Belly half of a 140 g toy quadcopter, 100,000 a year. Datum: airframe centre on the upper shell's joint; z up, +y tail, u along each diagonal arm. Millimetres.
1. Joint: half width 27.6 at u 27.6, 10.2 at u 102; R14.5 end about u 131.3. Upper bosses, 3 across, end at u 40, z 5 and u 86, z −0.8.
2. Drives: shaft ends u 127.3, z −9.9; 3.5 feet at z −2.9, u 100.3 and u 139.5 ± 8.2 across.
3. Board: underside z −4, screws (±17.8, ±15.8).
4. Pack 44 x 26.5 x 10, from the tail. Door pivot (17.6, 25.7); catch (−16.4, 8).
5. Camera: screws (±10, 14.5), (−6.5, −16); peg (0, −6); joint z −31.5.
6. Skids: (±32, −17, −12.4), toed 28°; two 4.2 pegs 28 apart; 6.9 N each.
7. Lights 12 x 6.8 at u 66; switch (22.4, −15); sockets (−27, 13), (−4, 32).
8. Screws 1.4. Outer walls at least 0.9.

Everything hangs on this piece, and it must be light. It is injection moulded in ABS at the 0.9 mm minimum, with cross ribs in the arms.

The cavity forms the belly and the screw wells. One slide from the tail forms the battery bay and the gap for the door's hub, so the bay is drafted toward its mouth, which is 28.2 x 11.2 mm. Windows in its roof and floor save plastic, and a thumb in the rear one pushes the pack out.

The upper shell's outer bosses lie 172 mm apart, and two mouldings shrink unlike. Their nests are slots with 0.6 mm of play along the arm and 0.2 mm across. The screws allow only 0.34 mm along the arm, as their 2.66 mm heads lie in 3 mm wells. That takes up a 0.2% difference in shrinkage. The inner nests are round, with 0.4 mm of play.

Each skid is placed by one round socket. The other is 0.4 mm longer, so spacing errors don't jam the pegs. A 1.4 mm pip carries each shaft at rest. The melt enters at the end of the camera's peg, where the camera hides the scar.

CAD program (build123d, mm):

```python
"""Lower shell."""

import math
from bisect import bisect
from functools import cache
from itertools import accumulate
from build123d import *

ROTOR_SQUARE = 180
ARM = ROTOR_SQUARE / math.sqrt(2)
ARMS = {"front left": 225, "front right": 315, "rear right": 45, "rear left": 135}  # left and right as seen from the front
WALL = 0.9  # thinnest ABS wall that fills
WALL_FILLET, RIB_FILLET = WALL / 2, 0.3  # in the lower shell's inside corners
DRAFT = 0.7
POD_R, POD_AHEAD = 14.5, 4  # the pod ends in a half round about a point just beyond the rotor
POD_END = ARM + POD_AHEAD
RIM = [(27.6, 27.6), (33, 23.4), (42, 19.5), (57, 15.9), (77, 12.9), (92, 11), (102, 10.2), (110, 11.2), (118, 13.2), (126, 14.3), (POD_END, POD_R)]
KEEL = ((27.6, -11.2, 14, 0.45, 0.55), (42, -10.6, 11.5, 0.5, 0.55), (57, -9.6, 10.4, 0.52, 0.55), (77, -9, 9.4, 0.54, 0.55), (92, -8.9, 8.6, 0.55, 0.55), (103, -9.8, 7, 0.58, 0.6), (114, -11.2, 6, 0.64, 0.68), (POD_END, -11.4, 5.5, 0.68, 0.72))
VENT_U, VENT_PITCH, VENTS, VENT_W = 53, 3.3, 4, 1.5
VENT_LONG, VENT_MARGIN = 3.4, 1.1
SCREW = 1.4
PILOT = 1.12
CLEAR = 1.6
HEAD_ROOM = 3
BOSS, CUP, NEST = 3, 4.9, 0.8  # a boss nests in the cup of the lower shell
SHELL_BOSSES = ((40, 5), (86, -NEST))  # u, height of the nest's floor
NEST_PLAYS = ((0.4, 0.4), (0.6, 0.2))  # along and across the arm: the outer nests are slots, which centre the shells though they shrink a little unlike
WIDE_CLEAR = 1.8  # ISO 273 coarse, for the screws of shells, skids and camera post
LOWER_RIBS = (48, 79)
RIB_HIGH = 2.8
GEAR_HUB_Z = (-9.3, -6.5)
SHAFT_HEAD = (3.2, 0.6)
SHAFT_REST = 1.4
POD_BOSSES = ((-27, 0), (12.2, 8.2), (12.2, -8.2))
POD_SEAT = -2.9
EAR_D = 3.5
BAY_W, BAY_Y, BAY_Z = 30, (-23.2, 23.7), (-24.3, -11.3)
TUNNEL = (28.2, 11.2)  # takes a 1S pouch cell up to 44 x 26.5 x 10
TUNNEL_Z = BAY_Z[0] + WALL + TUNNEL[1] / 2
DOOR_Y = BAY_Y[1] + 0.3
HINGE = (17.6, DOOR_Y + 1.7)
HINGE_Z = (-22.9, -13.6)
HINGE_PLAY = 0.06
LATCH_Y = (8, 10)
LATCH_RIDGE = 1.4
BOARD_Z = -4
BOARD_HOLES = (17.8, 15.8)
PICOBLADE_INLINE, BT2, SOCKET_FLANGE = (3, 1.25, 3.2, 3, 7, 9), (2, 2, 4.8, 3.9, 7.5, 11.5), 0.8  # camera, battery
CAMERA_SOCKET, BATTERY_SOCKET = (-27, 13, -6), (-4, 32, -3.5)  # on short leads from the board, they look down out of the belly
SWITCH_AT, SWITCH_BODY, SWITCH_TRAVEL = (22.4, -15, -11), (3.6, 8.6, 3.6), 2
SWITCH_WEB = (2, 2.4)  # joins the switch's box to the board's boss beside it: length, width
LENS_U = 66
LENS = (12, 6.8)
LENS_Z = (-11, -6.7)
SKID_AT, SKID_SEAT, SKID_LEGS, SKID_PLUG = (32, -17), -12.4, 14, (4.2, 5.5)
SKID_PLAY, SKID_SLOT = 0.05, 0.4  # the front socket places a skid; the rear one is this much longer along its bar
SKID_TOE = 28  # the rails open toward the nose, clear of the camera's view, and reach 48 before and behind the centre of mass
CAMERA = (30, 38, 7.2)
CAMERA_Z = BAY_Z[0] - CAMERA[2]
CAMERA_EARS, EAR_THICK, CAMERA_PEG, CAMERA_POST = (10, 14.5), 1.2, (0, -6, 3.2), (-6.5, -16)  # screwed on by two ears and a post
MODULE_THICK = 0.8
CAMERA_SEAT = MODULE_THICK / 2 + WALL  # peg and post end here: the gate on the peg stays clear of the module, and the post stands in a cup of the camera's top


def tan(degrees):
    return math.tan(math.radians(degrees))


def corners(x, y):
    return [(x, y), (-x, y), (-x, -y), (x, -y)]


def both_sides(*places):
    return [(side * x, y) for x, y in places for side in (-1, 1)]


def on_arms(*shapes):
    return [shape.rotate(Axis.Z, angle) for angle in ARMS.values() for shape in shapes]


def post(x, y, d, z0, z1, draft=DRAFT):
    """A round boss or pin of diameter d at z0 that widens toward z1."""
    plane = Plane((x, y, z0), x_dir=(0.6, 0.8, 0), z_dir=(0, 0, z1 - z0))
    high = abs(z1 - z0)
    return Solid.make_cone(d / 2, d / 2 + high * tan(draft), high, plane) if draft else Solid.make_cylinder(d / 2, high, plane)


def pad(x, y, long, wide, r, z0, z1, draft=DRAFT):
    """A block with corners of radius r that has its size at z0 and widens toward z1."""
    with BuildPart() as block:
        for z, more in ((z0, 0), (z1, abs(z1 - z0) * tan(draft))):
            with BuildSketch(Plane((x, y, z))):
                if not r:
                    Rectangle(long + 2 * more, wide + 2 * more)
                elif 2 * r >= min(long, wide):
                    SlotOverall(max(long, wide) + 2 * more, min(long, wide) + 2 * more, rotation=90 * (wide > long))
                else:
                    RectangleRounded(long + 2 * more, wide + 2 * more, r + more)
        loft(ruled=True)
    return block.part


def slab(x0, x1, y0, y1, z0, z1):
    return Solid.make_box(x1 - x0, y1 - y0, z1 - z0, Plane((x0, y0, z0)))


def roots(body, skin, joint=0):
    """The edges along which the features last added to a body meet a skin that is open at the height of its joint."""
    return [edge for edge in body.edges(Select.NEW) if abs((edge @ 0.5).Z - joint) > 0.5 and skin.shell().distance_to(edge @ 0.5) < 0.001]


def socket_size(connector):
    ways, pitch, wide, beyond, high, mated = connector
    return wide, beyond + pitch * (ways - 1)


def read(table, u):
    """The row of a table at u, on a smooth curve that is level at both ends."""
    k = min(max(bisect([row[0] for row in table], u) - 1, 0), len(table) - 2)
    step = table[k + 1][0] - table[k][0]
    t, row = (u - table[k][0]) / step, []
    for i in range(1, len(table[0])):
        rates = [(b[i] - a[i]) / (b[0] - a[0]) for a, b in zip(table, table[1:])]
        slopes = [0, *(2 * p * q / (p + q) if p * q > 0 else 0 for p, q in zip(rates, rates[1:])), 0]
        row.append((1 + 2 * t) * (1 - t) ** 2 * table[k][i] + t * (1 - t) ** 2 * step * slopes[k] + t * t * (3 - 2 * t) * table[k + 1][i] + t * t * (t - 1) * step * slopes[k + 1])
    return row


def fair(points, start, end):
    """A fair curve through points, which starts and ends in the given directions."""
    points = [Vector(*p) for p in points]
    run = [0, *accumulate((b - a).length for a, b in zip(points, points[1:]))]
    return Edge.make_spline(points, [Vector(*start).normalized(), Vector(*end).normalized()], parameters=run, scale=False)


@cache
def rim_line():
    return fair(RIM, (1, -1), (1, 0))


def half_width(u):
    return min((rim_line() @ (k / 200) for k in range(201)), key=lambda p: abs(p.X - u)).Y


def flank(table, along, inset):
    """The section square to the rim, from the edge of the belly's flat up to the shells' joint."""
    edge, way = rim_line() @ along, rim_line() % along
    high, wide, level, upright = read(table, edge.X)
    inward, side = Vector(way.Y, -way.X, 0), math.copysign(1, high)
    top = edge + inward * wide + Vector(0, 0, high)
    curve = Edge.make_bezier(top, top - inward * wide * level, edge + inward * abs(high) * upright * tan(2) + Vector(0, 0, high * upright), edge)
    if not inset:
        return curve
    steps = [k / 6 for k in range(7)]
    ways = [curve.tangent_at(t) for t in steps]
    points = [curve @ t + (inward * abs(w.Z) + Vector(0, 0, side * w.dot(inward))) * inset for t, w in zip(steps, ways)]
    points[-1] = edge + inward * inset
    long = sum((b - a).length for a, b in zip(points, points[1:]))
    return Edge.make_spline(points, [ways[0] * long, ways[-1] * long], parameters=steps, scale=False)


@cache
def hull(table, inset=0.0):
    """The solid X body on one side of the shells' joint: a lofted flank, its mirror image, the flat between them and the pod's round end, on every arm."""
    sections = [flank(table, k / 24, inset) for k in range(25)]
    side = Shell.make_loft([Wire([s]) for s in sections]).faces()[0]
    ridge = side.edges().sort_by(lambda e: abs((e @ 0.5).Z) + e.length)[-1]
    end = Face.revolve(sections[-1], 180, Axis((POD_END, 0, 0), (0, 0, -1)))
    inner, outer = sections[0] @ 0, sections[-1] @ 0
    tip = Edge.make_three_point_arc(outer, (POD_END + outer.Y, 0, outer.Z), (POD_END, -outer.Y, outer.Z))
    arm = [side, side.mirror(Plane.XZ), Face.make_surface_from_curves(ridge, ridge.mirror(Plane.XZ)), end, Face(Wire([tip, Edge.make_line(tip @ 1, tip @ 0)]))]
    faces = [*on_arms(*arm), Face(Wire.make_polygon([inner.rotate(Axis.Z, angle) for angle in ARMS.values()]))]
    rim = [e for f in faces for e in f.edges() if abs((e @ 0.5).Z) < 1e-4]
    return Solid(Shell([*faces, Face(Wire.combine(rim, 1e-5)[0])])).fix()


def vents(side):
    """Four slots in each flank of an arm."""
    slots = []
    for u in (VENT_U + k * VENT_PITCH for k in range(VENTS)):
        v = half_width(u) - VENT_MARGIN - VENT_LONG / 2
        slots += [pad(u, way * v, VENT_W, VENT_LONG, VENT_W / 2, side * 2, side * 18, 0.5) for way in (-1, 1)]
    return slots


def cup(u, v, seat, guest=BOSS, play=(0.1, 0.1), clear=CLEAR):
    """A screw boss of the lower shell, and its holes: a nest for the boss above, and a well for the screw's head."""
    long, wide = (guest + room for room in play)
    body = post(u, v, CUP + guest - BOSS, seat + NEST, -14)
    socket = pad(u, v, long, wide, wide, seat, seat + 2, 2) if long > wide else post(u, v, wide, seat, seat + 2, 2)
    holes = [socket, post(u, v, clear, seat - 2, seat + 1, 0), post(u, v, HEAD_ROOM, seat - WALL, -15)]
    return body, holes


def tunnel(beyond=0.0):
    """The battery's room, drafted toward the tail."""
    long = BAY_Y[1] - BAY_Y[0] - 1.1
    less = 2 * long * tan(0.5)
    with BuildPart() as room:
        with Locations(Location((0, BAY_Y[0] + 1.1, TUNNEL_Z), (-90, 0, 0))):
            add(pad(0, 0, TUNNEL[0] - less, TUNNEL[1] - less, 0.6, 0, long + beyond, 0.5))
        fillet(room.faces().sort_by(Axis.Y)[0].edges(), WALL_FILLET)
    return room.part


def bay(inset=0.0):
    with BuildPart() as box:
        add(pad(0, sum(BAY_Y) / 2, BAY_W - 2 * inset, BAY_Y[1] - BAY_Y[0] - 2 * inset, 1.2 - inset / 2, BAY_Z[0] + inset, -4))
        fillet(box.edges().group_by(Axis.Z)[0].filter_by(Axis.Y), 1 - inset / 2)
    return box.part


def hinge_gap(beyond=0.0):
    """The room between the two lugs of the door's hinge."""
    return Location((HINGE[0] + 0.5, BAY_Y[1] - 4, sum(HINGE_Z) / 2), (-90, 0, 0)) * pad(0, 0, 7, HINGE_Z[1] - HINGE_Z[0] - 0.1, 0, 0, 9 + beyond, 0.6)


ROOF_WINDOWS = ((0, -11, 24, 19), (0, 10.5, 24, 19))  # x, y, length, width
FLOOR_WINDOWS = ((-7.5, -2.5, 9, 20), (7.5, -6, 9, 27), (0, 15.7, 14, 10))  # a thumb in the last one slides the battery out
SKIDS = [Location((side * SKID_AT[0], SKID_AT[1], SKID_SEAT), (0, 0, 90 - side * (90 - SKID_TOE))) for side in (-1, 1)]
SKID_SEATS = [(*tuple((place * Location((0, y, 0))).position)[:2], y) for place in SKIDS for y in (-SKID_LEGS, 0, SKID_LEGS)]  # x, y, and the place along the skid's bar
SKID_TOP = SKID_SEAT + SKID_PLUG[1] + 0.3


def socket_pockets(wall, bottom):
    """The pockets in which the sockets of camera and battery hang by their flanges."""
    sizes = socket_size(PICOBLADE_INLINE), socket_size(BT2)[::-1]
    return [pad(x, y, a + 0.1 + 2 * wall, b + 0.1 + 2 * wall, wall, bottom, z - SOCKET_FLANGE + (0 if wall else 0.5), 0.5 if not wall else -0.5) for (x, y, z), (a, b) in zip((CAMERA_SOCKET, BATTERY_SOCKET), sizes)]


def skid_sockets():
    """For each skid a round socket, the pilot hole of its screw, and a slot."""
    d, deep, holes = SKID_PLUG[0] + SKID_PLAY, SKID_TOP - SKID_SEAT, []
    for side, place in zip((-1, 1), SKIDS):
        rear = side * SKID_LEGS
        holes += [place * hole for hole in (post(0, -rear, d, deep, 0, 0.5), post(0, 0, PILOT - 0.05, deep, 0, 0.5), pad(0, rear, d, d + SKID_SLOT, d, deep, 0, 0.5))]
        holes.append(place * post(0, -rear, d, deep, deep + 1, 0.5))  # the round socket runs on through the arm's rib
    return holes


def pod_windows():
    """Four cooling windows under each gear."""
    with BuildPart() as windows:
        with BuildSketch(Plane((ARM, 0, -9.6))):
            Circle(9)
            Circle(3.4, mode=Mode.SUBTRACT)
            Rectangle(20, 2, rotation=45, mode=Mode.SUBTRACT)
            Rectangle(20, 2, rotation=-45, mode=Mode.SUBTRACT)
        extrude(amount=-3)
    return windows.solids()


cups = [*(cup(u, 0, seat, BOSS, play, WIDE_CLEAR) for (u, seat), play in zip(SHELL_BOSSES, NEST_PLAYS)), *(cup(ARM + x, y, POD_SEAT, EAR_D) for x, y in POD_BOSSES)]
inside, bosses = hull(KEEL, WALL), [body for body, holes in cups]
shaft_rest = post(ARM, 0, SHAFT_REST, GEAR_HUB_Z[0] - SHAFT_HEAD[1], -11, 20)
ribs = [pad(u, 0, WALL, 30, 0, read(KEEL, u)[0] + WALL + RIB_HIGH, -14, 0.5) for u in LOWER_RIBS]
lens_rim = pad(LENS_U, 0, LENS[0] + 2.1, LENS[1] + 2.1, LENS[1], LENS_Z[1], -14)
switch_x, switch_y, switch_z = SWITCH_AT
switch_box = pad(switch_x, switch_y, SWITCH_BODY[0] + 2.2, SWITCH_BODY[1] + 2.2, 1, switch_z - WALL, switch_z + 3, 0.5)
skid_bosses = [post(x, y, SKID_PLUG[0] + 2 if leg else BOSS, SKID_TOP, SKID_SEAT) for x, y, leg in SKID_SEATS]
board_bosses = [post(x, y, BOSS, BOARD_Z, -14) for x, y in corners(*BOARD_HOLES)]
switch_web = pad(BOARD_HOLES[0] + BOSS / 2, -BOARD_HOLES[1], *SWITCH_WEB, 0, switch_z + 3, -14)
skid_ribs = [place * pad(0, side * SKID_LEGS, 20, WALL, 0, SKID_TOP - SKID_SEAT - 0.5, 0, 0.5) for side, place in zip((-1, 1), SKIDS)]
camera_seat = CAMERA_Z + CAMERA_SEAT
with BuildPart() as lug:
    with BuildSketch(Plane.XY.offset(BAY_Z[0])):
        with Locations((HINGE[0], HINGE[1])):
            Circle(2)
        Polygon((14.4, BAY_Y[1] - 3), (16.4, BAY_Y[1] - 3), (HINGE[0] + 1.7, HINGE[1] - 0.9), (HINGE[0] - 1.6, HINGE[1] + 1), (14.4, BAY_Y[1] - 1), align=None)
    extrude(amount=17, taper=-DRAFT)
    add(hinge_gap(), mode=Mode.SUBTRACT)
with BuildPart() as room:
    add([inside, bay(WALL + 0.3) & slab(-20, 20, -40, 40, BAY_Z[1], 0)])
    fillet(room.faces().sort_by(Axis.Z)[0].edges(), WALL_FILLET)
    add([*on_arms(*bosses[:-2], lens_rim), switch_box, *socket_pockets(1.05, -13), *skid_bosses[1:-1], *board_bosses[:-1]], mode=Mode.SUBTRACT)
    fillet(roots(room, inside), WALL_FILLET)
    add([*on_arms(*ribs), skid_bosses[0], skid_bosses[-1]], mode=Mode.SUBTRACT)
    fillet([edge for edge in roots(room, inside) if edge.length > 2 * WALL], RIB_FILLET)
    add([*on_arms(*bosses[-2:], shaft_rest), board_bosses[-1], switch_web, post(*HINGE, 4, -8, -14), *skid_ribs], mode=Mode.SUBTRACT)  # these merge with a wall or a boss
with BuildPart() as shell:
    add(hull(KEEL))
    add([bay(), lug.part, switch_box, *[post(x, y, SKID_PLUG[0] + 2.2 if leg else BOSS, SKID_SEAT, -4) for x, y, leg in SKID_SEATS]])
    add([post(x, y, BOSS, CAMERA_Z + EAR_THICK, BAY_Z[0] + 0.3) for x, y in both_sides(CAMERA_EARS)])
    add([post(*CAMERA_PEG, camera_seat, BAY_Z[0] + 0.3), post(*CAMERA_POST, BOSS, camera_seat, BAY_Z[0] + 0.3)])
    add(pad(-BAY_W / 2, sum(LATCH_Y) / 2, 2 * LATCH_RIDGE, LATCH_Y[1] - LATCH_Y[0], 0.2, BAY_Z[0] + 1.5, -9))
    add(room.part, mode=Mode.SUBTRACT)
    add(on_arms(*[body & slab(0, ARM, -9, 9, 0, 9) for (body, holes), (u, seat) in zip(cups, SHELL_BOSSES) if seat > 0]))
    add(tunnel(1), mode=Mode.SUBTRACT)
    add(on_arms(*[hole for body, holes in cups for hole in holes]), mode=Mode.SUBTRACT)
    add(on_arms(*vents(-1), *pod_windows(), pad(LENS_U, 0, LENS[0] + 0.1, LENS[1] + 0.1, LENS[1], LENS_Z[1] + 0.5, -14)), mode=Mode.SUBTRACT)
    add([pad(x, y, a, b, 2, TUNNEL_Z, BAY_Z[1] + 1) for x, y, a, b in ROOF_WINDOWS], mode=Mode.SUBTRACT)
    add([pad(x, y, a, b, 2, TUNNEL_Z - 1, BAY_Z[0] - 1) for x, y, a, b in FLOOR_WINDOWS], mode=Mode.SUBTRACT)
    add(skid_sockets(), mode=Mode.SUBTRACT)
    add(post(*CAMERA_POST, PILOT, camera_seat, BAY_Z[0] - 0.2, -0.5), mode=Mode.SUBTRACT)
    add([post(x, y, PILOT, BOARD_Z, BOARD_Z - 6, -0.5) for x, y in corners(*BOARD_HOLES)], mode=Mode.SUBTRACT)
    add([post(x, y, PILOT, CAMERA_Z + EAR_THICK, BAY_Z[0] - 0.2, -0.5) for x, y in both_sides(CAMERA_EARS)], mode=Mode.SUBTRACT)
    add([pad(switch_x, switch_y, SWITCH_BODY[0] + 0.1, SWITCH_BODY[1] + 0.1, 0, switch_z, switch_z + 4), pad(switch_x, switch_y, 1.9, 1.9 + SWITCH_TRAVEL, 0, switch_z - 2, switch_z + 1, 0)], mode=Mode.SUBTRACT)
    add([*socket_pockets(0, -12), post(*HINGE, SCREW + HINGE_PLAY, BAY_Z[0] - 1, HINGE_Z[0] + 1, 0), post(*HINGE, PILOT, HINGE_Z[1] - 1, -7, 0)], mode=Mode.SUBTRACT)

result = shell.part
```
